Pipe rolls on ball units that lean inward at 45°. Each unit needs a seat in the mouth of a short piece of box section, 80 × 80 mm with a 6 mm wall, that is cut off at 45°.

Datum: the middle of the ball unit's foot, which lies in the plane of the cut.

- The ball unit has a hexagonal body, 55 mm across flats, and an M16 stud 20 mm long.
- Along the slope, the box's inner walls meet the plane of the cut 45 mm below the datum and 51 mm above it. They run on vertically under it. Across, the inside is 68 mm wide, and its corners have a radius of 3 mm.
- The load is 10.4 kN, square to the slope.

The unit must be replaceable from outside. There are four in a machine, 240 a year.

A flat seat across the mouth is all that the ball unit needs, so this is a sawn piece of S235 flat bar, 68 × 70 × 15 mm, with one tapped hole.

It fills the inside width, and both long edges can be welded to the walls. Taken as a beam over 68 mm with the load in its middle, and with the 16 mm hole taken off, it reaches 87 MPa at 10.4 kN.

Along the slope it runs from 39 mm below the stud to 31 mm above. The walls stand at 45° to it, so its lower face comes nearest to the upper wall. This length leaves about 3.5 mm there and 4.4 mm at the other end, and square saw cuts fit without a bevel.

The M16 thread goes right through, and the ball unit screws in from outside.

The model, in build123d:

```python
"""Wedge plate."""

from functools import cache
from build123d import *

PITCH = {4: 0.7, 5: 0.8, 6: 1, 8: 1.25, 10: 1.5, 12: 1.75, 16: 2}
CORE = {4: 3.3, 5: 4.2, 6: 5, 8: 6.8, 10: 8.5, 12: 10.2, 16: 14}
UP = (0, 0, 1)
DOWN = (0, 0, -1)
PLATE = 15
WEDGE_SIDE = 80
WEDGE_WALL = 6
WEDGE_PLATE_YS = (-39, 31)  # along the slope, from the ball unit


def facing(places, way=UP):
    """Places whose z axis points that way."""
    return [Location(Plane(at, z_dir=way)) for at in places]


def drill(places, d, depth, along=DOWN):
    with Locations(*facing(places, along)):
        Cylinder(d / 2, depth, align=(Align.CENTER, Align.CENTER, Align.MIN), mode=Mode.SUBTRACT)


def tap(places, size, depth, along=DOWN, blind=False):
    drill(places, size, depth, along)
    if blind:
        drill(places, CORE[size], depth + 3 * PITCH[size], along)


def block(xs, ys, zs, mode=Mode.ADD):
    with Locations((sum(xs) / 2, sum(ys) / 2, sum(zs) / 2)):
        Box(*(abs(b - a) for a, b in (xs, ys, zs)), mode=mode)


@cache
def make_wedge_plate():
    """Lies in the wedge's mouth, with a gap at each end; z = 0 is the ball unit's seat."""
    half = WEDGE_SIDE / 2 - WEDGE_WALL
    with BuildPart() as plate:
        block((-half, half), WEDGE_PLATE_YS, (-PLATE, 0))
        tap([(0, 0, 0)], 16, PLATE)
    return plate.part


result = make_wedge_plate()
```
